- Central hold for one hand at the top of a hand truck. It also ties the two handles together, so that they share a 280 N pull on one of them.
- Datum: the truck's middle, and the handles' lower ends, 869 mm above the floor.
- Handles: upright 27 mm tubes, axes at ±136 mm. This part seats on their inner sides, at ±122.5 mm.
- M6 bolts run across at 23 and 68 mm high and clamp it with 4 kN each. Their locknuts, 10 mm across flats, sit on its inner side.
- The uprights' inner edges, at ±131 mm, must stay clear.
- The hold should be 1,000 to 1,100 mm above the floor, with room for a gloved hand below it.
- Outdoors. 8,000 a year.

The bolts want a flat web on the inside and the fingers want a smooth underside to the arch, so this is a channel bent into an inverted U. 6063 extrudes and bends easily; it is bent soft, brought to T6 and drilled.

The section is 32 mm wide and 10 mm deep with 3 mm walls. The web lies flat on each tube and carries the nuts. The flanges point outward and pass the tube with about 1.2 mm a side. Their edges end at ±129.5 mm, 1.5 mm short of the uprights.

Low flanges and a 105 mm bend radius keep the flange edges from being stretched too far. The two bends nearly meet and leave a short straight of 39 mm at the top.

The arch stands 196 mm high, so its top is at 1,065 mm. Its share of a pull on one handle isn't worked out and should be tested, as should the feel of the flange edges under the palm.

The part in CadQuery (millimetres):

```python
"""Loop."""

import cadquery as cq

EDGE_R = 0.5
FRAME_W = 312
WALL = 3
WEB_T = 4
GROOVE_D = 4
CRADLE = 1.5  # depth of a hollow along the web of the truck's upright (not of this part), into which the bolts draw the handle so that it can't rock
RAIL_X = FRAME_W / 2
WEB_X = RAIL_X - GROOVE_D - WEB_T
BRACE_Z = 328
BRACE_PITCH = 236
TOP_H = 76
TOP_PITCH = 60
TOP_ZS = [BRACE_Z + 2 * BRACE_PITCH + i * TOP_PITCH for i in (0, 1)]
TOP_Z = sum(TOP_ZS) / 2
M6_HOLE = 6.6
HANDLE_BOLT_Z = 892
BOLT_PITCH = 45
HANDLE_ZS = [HANDLE_BOLT_Z, HANDLE_BOLT_Z + BOLT_PITCH]
TUBE_D = 27
HANDLE_X, HANDLE_Z = WEB_X + CRADLE - TUBE_D / 2, TOP_Z + TOP_H / 2 + 1
LOOP_W, LOOP_T, LOOP_H, LOOP_R = 32, 10, 196, 105
LOOP_WEB_X = HANDLE_X - TUBE_D / 2 - WALL
LOOP_X = LOOP_WEB_X + LOOP_T / 2


def channel(workplane, depth, width):
    """A channel with its back on u = 0 and its flanges toward -u."""
    outer = width / 2
    inner = outer - WALL
    return (
        workplane
        .moveTo(0, 2 - outer)
        .lineTo(0, outer - 2)
        .tangentArcPoint((-2, 2))
        .lineTo(1 - depth, outer)
        .tangentArcPoint((-1, -1))
        .lineTo(-depth, inner + 1)
        .tangentArcPoint((1, -1))
        .lineTo(-WALL - EDGE_R, inner)
        .tangentArcPoint((EDGE_R, -EDGE_R))
        .lineTo(-WALL, EDGE_R - inner)
        .tangentArcPoint((-EDGE_R, -EDGE_R))
        .lineTo(1 - depth, -inner)
        .tangentArcPoint((-1, -1))
        .lineTo(-depth, 1 - outer)
        .tangentArcPoint((1, -1))
        .lineTo(-2, -outer)
        .tangentArcPoint((2, 2))
        .close()
    )


top = LOOP_H - LOOP_T / 2
path = (
    cq.Workplane("XZ")
    .moveTo(-LOOP_X, 0)
    .lineTo(-LOOP_X, top - LOOP_R)
    .tangentArcPoint((LOOP_R, LOOP_R))
    .lineTo(LOOP_X - LOOP_R, top)
    .tangentArcPoint((LOOP_R, -LOOP_R))
    .lineTo(LOOP_X, 0)
    .wire()
)
loop = channel(cq.Workplane("XY", origin=(-LOOP_WEB_X, 0, 0)), LOOP_T, LOOP_W).sweep(path, clean=False)
bolts = (
    cq.Workplane("YZ")
    .pushPoints([(0, z - HANDLE_Z) for z in HANDLE_ZS])
    .circle(M6_HOLE / 2)
    .extrude(RAIL_X, both=True)
)

result = loop.cut(bolts, clean=False)
```
